One side of a 15 g micro camera, 19 mm wide, needs a mount that damps vibration and holds a tilt set by hand, against a pull of about 1 N; 3,000 a year. It sits in an upright plate 2 mm thick, whose opening runs from 6.5 to 28.2 mm in height and from y = -56 forward to -81.7, sloping to -79.5 above a height of 19, with 2 mm corners; heights count from the floor plate's underside and y from the board stack towards the tail. The camera's side is 2.5 mm inboard of the plate's outer face and its M2 screw lies between y = -73 and -66 at a height of about 17, while floor and roof leave heights of 2.5 to 32.5 free and a 5 mm standoff stands at y = -53, its axis 3.25 mm outboard of that face. A screw head 5.7 mm across stands 1.65 mm proud of the plate's outer face at y = -85.3, at a height of 4.

A soft part can hold itself by being slightly too large, so this one needs no screws of its own in the plate. I use TPU. Its plug is 0.2 mm a side larger than the opening and 1.8 deep. The flange is 30.5 tall in a 30 mm gap, so floor and roof squeeze it by 0.25 each, and its chamfered rear edge wedges behind the standoff.

A pad reaches 2.5 mm inboard to the camera. The M2 screw runs in a slot with 7 mm of travel, and its washer sits in a recess 5.4 wide and 1.5 deep. That leaves 3.5 mm of TPU under the washer, and squeezing it holds the tilt.

Four windows save material. At 3,000 a year, injection moulding beats printing on machine time. The shape draws straight from a two-plate mould, with 1° of draft in windows, slot and recess.

CAD program (build123d, mm):

```python
"""Camera mount left, drawn lying flat: x is the brief's y, y is its height, and z points outboard from the upright plate's outer face."""

from build123d import *

BOTTOM_T = 2.5
PLATE_T = 2
BRACE_T = 2
INSIDE_R = 1.5
CORNER_R = 2
HEAD_H = 1.65
M2_HOLE = 2.2
LONG_STANDOFF = 30
CROSS_STANDOFF = 20
Z_BRACE = HEAD_H
Z_BOTTOM = Z_BRACE + BRACE_T
Z_ARMS = Z_BOTTOM + BOTTOM_T
Z_TOP = Z_ARMS + LONG_STANDOFF
Z_ROOF = Z_TOP + PLATE_T
BODY_X = 14.5
CAGE_X = CROSS_STANDOFF / 2
CAGE_H = Z_ROOF - Z_BOTTOM
BOW_R = 25
OPENING_FRONT, OPENING_BACK, OPENING_LOW, OPENING_HIGH = (-81.7, -79.5), -56, 6.5, 28.2
CAMERA_W = 19  # micro FPV camera, 19 x 19 with M2 side screws; the pads give way to a 20 mm one
CHEEK_T, CHEEK_BACK = BODY_X - CAGE_X - PLATE_T, -54.5
CHEEK_FRONT, CHEEK_CHIN, CHEEK_KNEE, CHEEK_ENDS = -83.7, 8, 19, -79.5
CHEEK_EDGE = 1  # chamfer round the cheek; at the rear it wedges behind the first standoff
CHEEK_SQUEEZE = 0.25  # by the top plate, and as much by the bottom plate
PLUG_DEPTH, PLUG_GRIP, PLUG_LEAD = 1.8, 0.2, 0.4
PAD_DEPTH, PAD_W = CAGE_X + PLATE_T - CAMERA_W / 2, 6.8
PIVOT_AT, PIVOT_TRAVEL, PIVOT_SLOPE = (-69.7, 17), 7, -10
PIVOT_RECESS, PIVOT_RECESS_DEPTH = 5.4, 1.5  # takes the camera's screw with its ISO 7089 M2 washer
LOCK_HOLE = (-78, 21)
CHEEK_WINDOWS = [
    [(-78, 27), (-76.5, 22.8), (-66, 21), (-58, 27)],
    [(-80, 19), (-80, 9), (-76.5, 8.7), (-73.5, 13.3)],
    [(-73, 7.7), (-59, 7.7), (-66, 12.3), (-71, 11.3)],
    [(-58, 8.5), (-58, 24.5), (-61.3, 21), (-61.3, 11.5)],
]
CHEEK_WINDOW_R, CHEEK_DRAFT = 0.8, 1


def rounded(corners):
    """A sketch within straight edges; each corner is (x, y, radius)."""
    with BuildSketch(mode=Mode.PRIVATE) as outline:
        Polygon(*[(x, y) for x, y, _ in corners], align=None)
        for x, y, radius in corners:
            if radius:
                fillet(outline.vertices().sort_by_distance((x, y))[0], radius)
    return outline.sketch


def cage_opening(grow=0):
    """The opening of a camera plate; grown, it is the plug that fills it."""
    (knee, brow), back, low, high = OPENING_FRONT, OPENING_BACK, OPENING_LOW, OPENING_HIGH
    with BuildSketch(mode=Mode.PRIVATE) as opening:
        add(rounded([(y, z, CORNER_R) for y, z in ((back, low), (back, high), (brow, high), (knee, CHEEK_KNEE), (knee, low))]))
        if grow:
            offset(amount=grow)
    return opening.sketch


def cheek_body():
    """A cheek without its windows. Its flange lies on the camera plate at z = 0; plug and pad reach in toward -z."""
    low, high = BOTTOM_T - CHEEK_SQUEEZE, CAGE_H - PLATE_T + CHEEK_SQUEEZE
    with BuildPart(mode=Mode.PRIVATE) as cheek:
        with BuildSketch():
            add(rounded([(CHEEK_BACK, low, INSIDE_R), (CHEEK_BACK, high, INSIDE_R), (CHEEK_ENDS, high, CORNER_R), (CHEEK_FRONT, CHEEK_KNEE, BOW_R),
                         (CHEEK_FRONT, CHEEK_CHIN, CORNER_R), (CHEEK_ENDS, low, CORNER_R)]))
        extrude(amount=CHEEK_T)
        chamfer(cheek.edges().group_by(Axis.Z)[-1], CHEEK_EDGE)
        with BuildSketch():  # plug, pressed into the camera plate
            add(cage_opening(PLUG_GRIP))
        extrude(amount=-PLUG_DEPTH)
        chamfer(cheek.edges().group_by(Axis.Z)[0], PLUG_LEAD)
        with BuildSketch(Plane.XY.offset(-PLUG_DEPTH)):  # pad that grips the camera and keeps its tilt
            with Locations(PIVOT_AT):
                SlotCenterToCenter(PIVOT_TRAVEL, PAD_W, rotation=PIVOT_SLOPE)
        extrude(amount=PLUG_DEPTH - PAD_DEPTH, taper=45)
        with BuildSketch(Plane.XY.offset(CHEEK_T)):
            with Locations(PIVOT_AT):
                SlotCenterToCenter(PIVOT_TRAVEL, PIVOT_RECESS, rotation=PIVOT_SLOPE)
        extrude(amount=-PIVOT_RECESS_DEPTH, taper=CHEEK_DRAFT, mode=Mode.SUBTRACT)
    return cheek.part


def cheek_openings():
    """Four windows, the slot for the camera's side screw, and the hole for a second screw."""
    with BuildPart(mode=Mode.PRIVATE) as openings:
        with BuildSketch(Plane.XY.offset(-PAD_DEPTH)):
            add([rounded([(*p, CHEEK_WINDOW_R) for p in window]) for window in CHEEK_WINDOWS])
            with Locations(PIVOT_AT):
                SlotCenterToCenter(PIVOT_TRAVEL, M2_HOLE, rotation=PIVOT_SLOPE)
            with Locations(LOCK_HOLE):
                Circle(M2_HOLE / 2)
        extrude(amount=PAD_DEPTH + CHEEK_T, taper=CHEEK_DRAFT)
    return openings.part


with BuildPart() as mount:
    add(cheek_body())
    add(cheek_openings(), mode=Mode.SUBTRACT)

result = mount.part
```
